This post carries the robot's raised camera, and the drive that pans it sits inside. Depths count down from its top face.

- Two bearings, 19 mm outside and 5 mm wide, at 4 to 9 and 19 to 24 mm, with a grooved spacer between. An M3 screw must reach the groove at 14 mm.
- Motor flange: 17.9 mm in diameter, at 39 to 44 mm, with a radial M3 thread at 41.5 mm.
- Motor: 16 mm in diameter, down to 85 mm. A spindle joins it to the bearings outside the mast, and this cartridge goes in from the top, motor first.
- Socket: 22 mm bore, round the lowest 18 mm. M4 screws enter from two sides at right angles, at 92 mm, and reach to 5 mm from the axis.
- One 2.4 mm lead enters from below, through a rubber seal for a 7 mm hole. From it a 0.9 mm lead runs on to the camera, between the motor and the bore.
- O-ring on the spindle, 1.5 mm thick: seals against the bore at 1.9 mm.

Overall length is 96 mm. Camera and yoke weigh 0.15 kg. Splashed water; 150 a year.

Bearings, flange and motor all go in from the top, so the bore must narrow downwards. That makes the mast a turned part, in 6061.

The bearings slide into a 19.01 mm bore, 24 mm deep, and stop on a shoulder where it narrows to 18 mm. The 18 mm bore guides the motor flange and runs to 89 mm, which leaves 4 mm under the motor for its lead.

Outside, the tube is 21.96 mm to slide into its socket. The top 20 mm are 24 mm across, so the wall round the upper bearing and the spacer is 2.5 mm and gives the M3 screw some thread. The tube's thinnest wall, 1.5 mm, is a short length just below that.

The bottom 7 mm stay solid except for the 7 mm lead hole. The two M4 threads lie in this floor and get more length there than in the thin wall. Both are blind: holes 9 mm deep would end 2 mm from the axis and break into the lead hole above its rubber seal, and splashes could creep in along the threads. At 6.8 mm deep they end 0.8 mm beyond the screws' tips and leave 0.7 mm of wall before the lead hole. A drill's point and a tap's lead would need more room than that, so the holes are milled flat at the bottom and the threads are milled too, 6.3 mm deep. The two M3 holes do open into the bore, below the O-ring: the screw at 14 mm must be set with thread sealant, and again each time it has been out, and the one at 41.5 mm needs silicone under its head, as its 3.4 mm hole has no thread.

CAD program (OpenSCAD, mm):

```openscad
// Mast. The origin is its top. The pan cartridge slides in to a shoulder, and is turned by its spindle until the flange's thread shows in the lower hole.

$fn = 96;

SEAT_19 = 19.01;
SPACER_L = 10;
LEAD_HOLE = 7;
ROLL_BORE = 18;
ROLL_BEARINGS = [-9, -24];
ROLL_FACE = -44;
FLANGE_T = 5;
ROLL_SCREW_Z = ROLL_BEARINGS[0] - SPACER_L / 2;
MAST_FOOT = 160;
MAST_TOP = 256;
MAST_D = 22;
SLEEVE_D = 24;
SLEEVE_L = 20;
MAST_SCREW_Z = 4;
MAST_FLOOR = 7;
MAST_THREAD = [[4, 0], [4, 6.3], [3.3, 6.3], [3.3, 6.8]];  // M4, milled: blind and flat-bottomed, so that the lead hole stays tight
X = [0, 90, 0];  // turns that point a drill along each axis
Y = [-90, 0, 0];
eps = 0.1;

function toward(a, b, distance) = a + (b - a) / norm(b - a) * distance;

function plain(d, depth) = [[d, 0], [d, depth]];

// A round piece from half its section, as [diameter, z] or [diameter, z, chamfer].
module turned(points) {
    n = len(points);
    corners = [for (p = points) [p[0] / 2, p[1]]];
    rotate_extrude()
        polygon([
            for (k = [0 : n - 1])
                let (beside = [corners[(k + n - 1) % n], corners[(k + 1) % n]])
                    each len(points[k]) > 2
                        ? [for (q = beside) toward(corners[k], q, points[k][2])]
                        : [corners[k]]
        ]);
}

// A stepped hole's cutter, given as [diameter, depth] from its mouth at the spot.
module drill(spot, along, steps) {
    translate(spot)
        rotate(along)
            turned(concat(
                [[0, -eps], [steps[0][0], -eps]],
                [for (k = [1 : len(steps) - 1]) steps[k]],
                [[0, steps[len(steps) - 1][1]]]
            ));
}

foot = MAST_FOOT - MAST_TOP;

difference() {
    turned([
        [SEAT_19, 0, 0.5],
        [SLEEVE_D, 0, 0.4],
        [SLEEVE_D, -SLEEVE_L],
        [MAST_D - 0.04, -SLEEVE_L - 1],
        [MAST_D - 0.04, foot, 0.5],
        [LEAD_HOLE, foot, 0.3],
        [LEAD_HOLE, foot + MAST_FLOOR],
        [ROLL_BORE, foot + MAST_FLOOR],
        [ROLL_BORE, ROLL_BEARINGS[1]],
        [SEAT_19, ROLL_BEARINGS[1]]
    ]);
    drill([0, -SLEEVE_D / 2, ROLL_SCREW_Z], Y, plain(3, 4));
    drill([0, MAST_D / 2, ROLL_FACE + FLANGE_T / 2], -Y, plain(3.4, 4));
    drill([0, -MAST_D / 2, foot + MAST_SCREW_Z], Y, MAST_THREAD);
    drill([-MAST_D / 2, 0, foot + MAST_SCREW_Z], X, MAST_THREAD);
}
```
